At the end of each drone arm this body carries a motor, above or below the arm, and houses its controller; 480 a year, in rain. From the motor's axis at tube height (x outward, z toward the motor): a 28 mm tube ends at x = -52 under a cap with M4 screws at x = -84 and -58, y = ±19, and a 19 × 10 mm socket follows it. The motor's foot sits at z = 24, with a 34 mm spigot 1.5 mm high and four M4 on a 46 mm circle, at 45° to x; three leads pass at x = 32.5, 19 mm over all; a guard's M3 screws are at x = -12, y = ±31. The 78 × 56 mm board, centred on x = 1, lies against z = 16, with M3 at ±34 and ±22 from its middle, and sheds heat into a 20 × 50 × 1.5 mm pad; a cover closes z = 0, with M3 at x = -16 and 18, y = ±38. Thrust is 128 N, torque 4.9 N m.

One piece of 6061-T6 carries the motor and draws the controller's heat out into the air stream, so I mill it from solid. It is split at the tube's axis: the half-round bed has 10 mm of metal over it, and the whole pod comes off when the cap is undone. Turned over, the same body serves a hanging motor.

The inside has three levels. The board's screws stand at z = 16. Behind the pad the floor is at 17.3, which squeezes the 1.5 mm pad to 1.3 for good contact. Beside it two bays go to z = 20 for screw heads and wire ends, and leave 4 mm under the motor's foot.

Side walls are 2.5 mm on the straight sides and at the outer end, thin to 1.6 mm on the slanting sides, and are thickened round the cover's screws. The spigot's recess is 1.8 mm deep, so the foot seats on its face. Each motor screw has a shallow seat for an O-ring, and the leads share one 23 × 9 mm slot, which a single plug can seal. Chamfer and bevels take off idle metal.

The model, in FreeCAD:

```python
"""Pod body."""

import math
import FreeCAD as App
import Part
from FreeCAD import Vector

PITCH = {3: 0.5, 4: 0.7, 5: 0.8, 6: 1.0, 8: 1.25, 16: 1.0, 32: 1.5, 42: 3}
CLEAR = {3: 3.4, 4: 4.5, 5: 5.5, 6: 6.6, 8: 8.4}
TUBE_D = 28
POD_BACK, POD_SEAM, POD_NECK, POD_TUBE_END = -92, -47, 25, -52
POD_PLAN = ((-22, 44, 14), (24, 44, 16), (50, 24, 12))  # x, y and corner radius of one side
POD_TOP, POD_CHAMFER, POD_WALL = 24, 5, 2.5
POD_BEVEL = (11, 14)  # along each side of the neck: across and down
POD_SEAT, POD_PLATFORM, POD_FLOOR = 16, 17.3, 20  # levels inside
POD_CLAMP_XS = (-84, -58)
POD_CLAMP_Y = 19
POD_SCREWS, POD_BOSS = ((-16, 38), (18, 38)), 5.5
POD_THREADS = (10, 8, 5)  # depths for the clamp's screws, the cover's, and those of board and guard
ESC_X = 1
ESC_HOLES = (34, 22)
PAD_SIZE = (20, 50, 1.5)
SCREW_RING_SEAT = (7.2, 0.8)
PHASE_X = 32.5
PHASE_SLOT = (23, 9)
POD_WAY = (19, 10)  # for the socket that the arm's loom plugs into
GUARD_SCREW = (-12, 31)
SPIGOT_D = 34
SPIGOT_ROOM = 1.8
MOTOR_PCD = 46
X = Vector(1, 0, 0)
Y = Vector(0, 1, 0)
Z = Vector(0, 0, 1)
SIDES = (1, -1)


def sin(degrees):
    return math.sin(math.radians(degrees))


def cos(degrees):
    return math.cos(math.radians(degrees))


def turned(x, y, degrees):
    return (x * cos(degrees) - y * sin(degrees), x * sin(degrees) + y * cos(degrees))


def corners(x, y):
    return [(a * x, b * y) for a in SIDES for b in SIDES]


def outline(points, z=0):
    """A polygon at height z; the third number rounds that corner."""
    places = [Vector(p[0], p[1], z) for p in points]
    arcs = []
    for i, corner in enumerate(places):
        radius = points[i][2]
        back = (places[i - 1] - corner).normalize()
        ahead = (places[(i + 1) % len(places)] - corner).normalize()
        half = back.getAngle(ahead) / 2
        reach = radius / math.tan(half)
        middle = corner + (back + ahead).normalize() * (radius / math.sin(half) - radius)
        arcs.append((corner + back * reach, middle, corner + ahead * reach))
    edges = []
    for i, arc in enumerate(arcs):
        edges.append(Part.LineSegment(arcs[i - 1][2], arc[0]).toShape())
        edges.append(Part.Arc(*arc).toShape())
    return Part.Face(Part.Wire(edges))


def both_sides(half):
    """A half outline at +y, and its mirror image."""
    return [*half, *[(p[0], -p[1], *p[2:]) for p in reversed(half)]]


def prism(points, start, end):
    return outline(points, start).extrude(Z * (end - start))


def brick(xs, ys, zs):
    return Part.makeBox(xs[1] - xs[0], ys[1] - ys[0], zs[1] - zs[0], Vector(xs[0], ys[0], zs[0]))


def hole(at, way, d, depth):
    return Part.makeCylinder(d / 2, depth, Vector(*at), way)


def blind_thread(at, way, d, depth):
    """The thread at its major diameter, and the tap drill three pitches deeper."""
    return [hole(at, way, d, depth), hole(at, way, d - PITCH[d], depth + 3 * PITCH[d])]


def square(radius, start=0):
    return [turned(radius, 0, start + 90 * k) for k in range(4)]


def pod_plan():
    return both_sides([(POD_BACK, POD_NECK, 6), (POD_SEAM, POD_NECK, 12), *POD_PLAN])


def pod_screws():
    return [(x, s * y) for x, y in POD_SCREWS for s in SIDES]


def esc_screws():
    return [(ESC_X + x, y) for x, y in corners(*ESC_HOLES)]


def pod_room():
    """The opening between the pod's walls and screw bosses."""
    (x0, y), (x1, _) = POD_SCREWS
    edge, boss, wall = POD_PLAN[0][1] - POD_WALL, y - POD_BOSS, POD_SEAM + POD_WALL
    half = [(wall, POD_NECK - 1, 4), (wall + 10, boss, 6), (x0 + POD_BOSS, boss, 4), (x0 + POD_BOSS, edge, 4), (x1 - POD_BOSS, edge, 4), (x1 - POD_BOSS, boss, 4),
            (POD_PLAN[2][0] - POD_WALL - 11, boss, 6), (POD_PLAN[2][0] - POD_WALL, POD_PLAN[2][1] - 1, 9)]
    return both_sides(half)


def phase_slot():
    length, width = PHASE_SLOT
    r, reach = width / 2, (length - width) / 2
    a = Vector(PHASE_X + r, -reach, POD_SEAT)
    b = Vector(PHASE_X + r, reach, POD_SEAT)
    c = Vector(PHASE_X - r, reach, POD_SEAT)
    d = Vector(PHASE_X - r, -reach, POD_SEAT)
    wire = Part.Wire([
        Part.LineSegment(a, b).toShape(),
        Part.Arc(b, Vector(PHASE_X, length / 2, POD_SEAT), c).toShape(),
        Part.LineSegment(c, d).toShape(),
        Part.Arc(d, Vector(PHASE_X, -length / 2, POD_SEAT), a).toShape(),
    ])
    return Part.Face(wire).extrude(Z * POD_TOP)


wide, narrow, seat, pad = POD_SCREWS[0][1] - POD_BOSS, ESC_HOLES[1] - 5, ESC_HOLES[0] - 5, PAD_SIZE[0] / 2 + 0.5

piece = prism(pod_plan(), 0, POD_TOP)
piece = piece.makeChamfer(POD_CHAMFER, [e for e in piece.Edges if e.CenterOfMass.z > POD_TOP - 0.01])

cuts = []
for s in SIDES:
    bevel = [(s * (POD_NECK - POD_BEVEL[0]), POD_TOP), (s * POD_NECK, POD_TOP - POD_BEVEL[1]), (s * 2 * POD_NECK, POD_TOP - POD_BEVEL[1]), (s * 2 * POD_NECK, POD_TOP)]
    wire = Part.makePolygon([Vector(POD_BACK, y, z) for y, z in bevel + bevel[:1]])
    cuts.append(Part.Face(wire).extrude(X * (POD_TUBE_END - POD_BACK)))
cuts.append(prism(pod_room(), 0, POD_SEAT))
for s, end in ((-1, POD_SEAM + POD_WALL + 3), (1, POD_PLAN[2][0] - POD_WALL - 7)):  # room for screw heads and wire ends
    bay = [(s * pad, wide - 4, 3.5), (ESC_X + s * seat, wide - 4, 3.5), (ESC_X + s * seat, narrow, 3.5), (end, narrow, 3.5)]
    cuts.append(prism(both_sides(bay), POD_SEAT, POD_FLOOR))
cuts.append(prism(both_sides([(-pad - 8, wide - 4, 3.5), (pad + 8, wide - 4, 3.5)]), POD_SEAT, POD_PLATFORM))
tube = Part.makeCylinder(TUBE_D / 2, POD_TUBE_END - POD_BACK)
cuts.append(tube.rotated(Vector(0, 0, 0), Y, 90).translated(Vector(POD_BACK, 0, 0)))
cuts.append(brick((POD_TUBE_END, POD_SEAM + POD_WALL), (-POD_WAY[0] / 2, POD_WAY[0] / 2), (0, POD_WAY[1])))
cuts.append(hole((0, 0, POD_TOP), -Z, SPIGOT_D + 0.1, SPIGOT_ROOM))
cuts.append(phase_slot())
for x, y in square(MOTOR_PCD / 2, 45):
    cuts.append(hole((x, y, 0), Z, CLEAR[4], POD_TOP))
    cuts.append(hole((x, y, POD_TOP), -Z, *SCREW_RING_SEAT))
for x in POD_CLAMP_XS:
    for s in SIDES:
        cuts += blind_thread((x, s * POD_CLAMP_Y, 0), Z, 4, POD_THREADS[0])
for x, y in pod_screws():
    cuts += blind_thread((x, y, 0), Z, 3, POD_THREADS[1])
for x, y in esc_screws():
    cuts += blind_thread((x, y, POD_SEAT), Z, 3, POD_THREADS[2])
for s in SIDES:
    cuts += blind_thread((GUARD_SCREW[0], s * GUARD_SCREW[1], POD_TOP), -Z, 3, POD_THREADS[2])

for tool in cuts:
    piece = piece.cut(tool)

result = piece.removeSplitter()
Part.show(result)
```
